Background: a small drone stands on two splayed tube legs, one on each side. This part joins a leg to the underside of the centre plate, and the leg must come out for repair.

Requirements, from the point where the leg's axis meets the plate's underside, x outboard:

- Leg: carbon tube, 16 mm outside, splayed 18 degrees outward. Its end stops 5 mm short of the plate, measured along the axis.
- Plate: 1.6 mm thick, with four M3 x 6 screws from above at x = -10.5 and +13.5, y = ±13.
- Landing: 33 N up the leg, together with 4.2 N m fore and aft when the skid's end touches first.
- Outdoor use, dry, to 35 °C.
- 20 a year.

A landing on the skid's end tries to rock the leg fore and aft, so that moment sizes the part. The socket is a ring of 20.5 mm round the 16 mm tube. Its section modulus is about 530 mm³, so 4.2 N m gives 8 MPa. It holds 18.5 mm of the leg, and the blind end of the bore sets the leg's height.

The flange is 32 x 34 mm and 5 mm thick, to take 4 mm brass inserts for the plate screws. With the rows 26 mm apart, each insert on the pulled side sees 4,200 / 26 / 2 = 80 N. A 3 mm rib runs fore and aft from flange to ring, along the bending.

A 1.2 mm slit on the inboard side and one M3 pinch screw grip the tube, so the leg comes out without damage. PETG is tough enough for knocks. It is printed with the flange on the bed and the bore nearly upright.

CAD program (CadQuery, mm):

```python
"""Leg socket."""

from math import radians, tan
import cadquery as cq

ROOT_Z = 256
PLATE_T = 1.6
LOWER_Z = ROOT_Z - PLATE_T
TRACK, SPLAY = 290, 18
LEG_D, LEG_L, LEG_START = 16, 240, 12.5
LEAD_IN = 0.5
SLEEVE_D = 19
CLAMP_D, SLIT = 20.5, 1.2
SOCKET_S, SOCKET_PINCH, SOCKET_FLANGE = 234, (13.5, 239), (32, 34, 5)
SKID_Z = SLEEVE_D / 2
SOCKET_X = TRACK / 2 - (LOWER_Z - SKID_Z) * tan(radians(SPLAY))
SOCKET_HOLES = [(x, y) for x in (-10.5, 13.5) for y in (-13, 13)]
FLIP = cq.Location((0, 0, 0), (1, 0, 0), 180)


def mouth(d):
    """The lead-in of a bore that runs down from z = 0."""
    return cq.Solid.makeCone(
        d / 2 + LEAD_IN, d / 2, LEAD_IN, pnt=cq.Vector(0, 0, 0), dir=cq.Vector(0, 0, -1)
    )


leg = cq.Location((TRACK / 2 - SOCKET_X, 0, SKID_Z - LOWER_Z), (0, 1, 0), -SPLAY)
leg_end = leg * cq.Location((0, 0, SOCKET_S))
pinch = leg * cq.Location((-SOCKET_PINCH[0], 0, SOCKET_PINCH[1]), (1, 0, 0), 90)
width, length, thick = SOCKET_FLANGE

clamp = (
    cq.Workplane(cq.Plane(leg_end))
    .circle(CLAMP_D / 2)
    .extrude(30)
    .cut(cq.Workplane("XY").box(80, 80, 40, centered=(True, True, False)))
)
flange = (
    cq.Workplane("XY")
    .center(1.5, 0)
    .rect(width, length)
    .extrude(-thick)
    .edges("|Z")
    .fillet(4)
)
rib = (
    cq.Workplane("YZ")
    .workplane(offset=3)
    .polyline([(-16, -thick), (-9, -17), (9, -17), (16, -thick)])
    .close()
    .extrude(1.5, both=True)
)
lug = (
    cq.Workplane(cq.Plane(pinch))
    .center(2.5, 0)
    .slot2D(5 + 9, 9)
    .extrude(4.5, both=True)
)

bore = (
    cq.Workplane(cq.Plane(leg_end))
    .circle(LEG_D / 2)
    .extrude(LEG_START + LEG_L - SOCKET_S)
)
slit = (
    cq.Workplane(cq.Plane(leg * cq.Location((-12, 0, SOCKET_S + 16))))
    .rect(16, SLIT)
    .extrude(-20)
)
pinch_hole = cq.Workplane(cq.Plane(pinch)).circle(3.4 / 2).extrude(6, both=True)
screw_holes = (
    cq.Workplane("XY").pushPoints(SOCKET_HOLES).circle(4 / 2).extrude(-thick)
)

result = (
    clamp.union(flange)
    .union(rib)
    .union(lug)
    .cut(bore)
    .cut(cq.Workplane(obj=mouth(LEG_D).moved(leg_end * FLIP)))
    .cut(slit)
    .cut(pinch_hole)
    .cut(screw_holes)
)
```
